Meat pressed into a plate's holes must be sheared off by a rotating knife. Distances run from the plate's rear face, where the cutting happens.

- Plate: hardened steel; its holes lie between 10 and 21.5 mm radius.
- Drive: a 9 mm square, from 2 to 7 mm behind the plate; a 7.85 mm round pilot fills the first 2 mm.
- Support: a 14.5 mm flange at 7 mm pushes the knife forward.
- Room: 48 mm across.
- Turns with the hand crank at about 60 turns a minute, clockwise seen from behind; a bone can put the whole 20 N m on one arm.
- It must bed flat on the plate under a hand-tightened ring, stay sharp, and let meat flow past.
- Washed by hand after use.
- Quantity: 50,000 a year.

Four arms give four cuts a turn and leave gaps for the meat. The shape, with bevels, set-back faces and rounded roots, suits investment casting; 420 stainless can be hardened and stands washing. Grinding the lands afterwards sharpens all four edges at once.

At 46 mm the knife covers the outer holes and clears its room by 1 mm a side. Only a 1.8 mm land behind each edge touches the plate; the rest stands back, 1.2 mm on the arms and 0.4 mm at the hub's rim, so hand pressure acts on about 100 mm². The lands begin at 9.5 mm radius, just inside the holes.

The arms taper from 9 × 6 mm to 6 × 3.6 mm. The hub's hollow is a cone that runs out into the edges without a step, and the arm roots have 1.2 mm fillets, because a jam on one arm loads exactly that place. The square hole is 9.4 mm, loose enough for the knife to tilt and bed. The first castings must be jammed at 20 N m.

The part in FreeCAD (millimetres):

```python
"""Knife. The ground lands are z = 0; each arm leads with a bevelled edge, and arms and hub stand back from the plate."""

from math import hypot, radians, tan
import FreeCAD as App
import Part
from FreeCAD import Vector

KNIFE_D, KNIFE_HUB_D, KNIFE_T, KNIFE_SQUARE = 46, 17, 7, 9.4  # trade size 5 knife
BLADE_W, BLADE_T, BLADE_LEAD, BEVEL = (9, 6), (6, 3.6), 4, 55  # at root and tip
LAND_W, SET_BACK = 1.8, 1.2  # only a land behind each edge touches the plate
HUB_DISH_R, BLADE_ROOT_R = (9.5, 6.5), 1.2  # at the lands and at its floor: the hub's dish runs out into each edge without a step

ORIGIN, Z_AXIS = Vector(0, 0, 0), Vector(0, 0, 1)

sections = []
for x, w, t in zip((KNIFE_SQUARE / 2 + 1, KNIFE_D / 2), BLADE_W, BLADE_T):
    points = [(0, 0), (LAND_W, 0), (LAND_W + SET_BACK, SET_BACK), (w, SET_BACK), (w - 0.5, t), (t / tan(radians(BEVEL)), t)]
    section = [Vector(x, y - BLADE_LEAD, z) for y, z in points]
    sections.append(Part.makePolygon(section + section[:1]))
arm = Part.makeLoft(sections, True, True)

# seams at 45 degrees lie between the arms
disc = Part.makeCylinder(KNIFE_D / 2, KNIFE_T).rotated(ORIGIN, Z_AXIS, 45)
arm = arm.common(disc)
arms = [arm.rotated(ORIGIN, Z_AXIS, angle) for angle in (0, 90, 180, 270)]

hub = Part.makeCylinder(KNIFE_HUB_D / 2, KNIFE_T).rotated(ORIGIN, Z_AXIS, 45)
part = hub.fuse(arms).removeSplitter()

# the curves where bevel, top and back of each arm run into the hub
root_edges = []
for e in part.Edges:
    c = e.CenterOfMass
    if (
        not isinstance(e.Curve, Part.Line)
        and SET_BACK + 0.1 < c.z < KNIFE_T - 0.1
        and hypot(c.x, c.y) < KNIFE_HUB_D / 2 + 0.1
    ):
        root_edges.append(e)
part = part.makeFillet(BLADE_ROOT_R, root_edges)

part = part.cut(Part.makeCone(*HUB_DISH_R, SET_BACK))
square = Part.makeBox(KNIFE_SQUARE, KNIFE_SQUARE, KNIFE_T, Vector(-KNIFE_SQUARE / 2, -KNIFE_SQUARE / 2, 0))
square = square.makeFillet(0.8, [e for e in square.Edges if e.BoundBox.ZLength > KNIFE_T / 2])
result = part.cut(square)
Part.show(result)
```
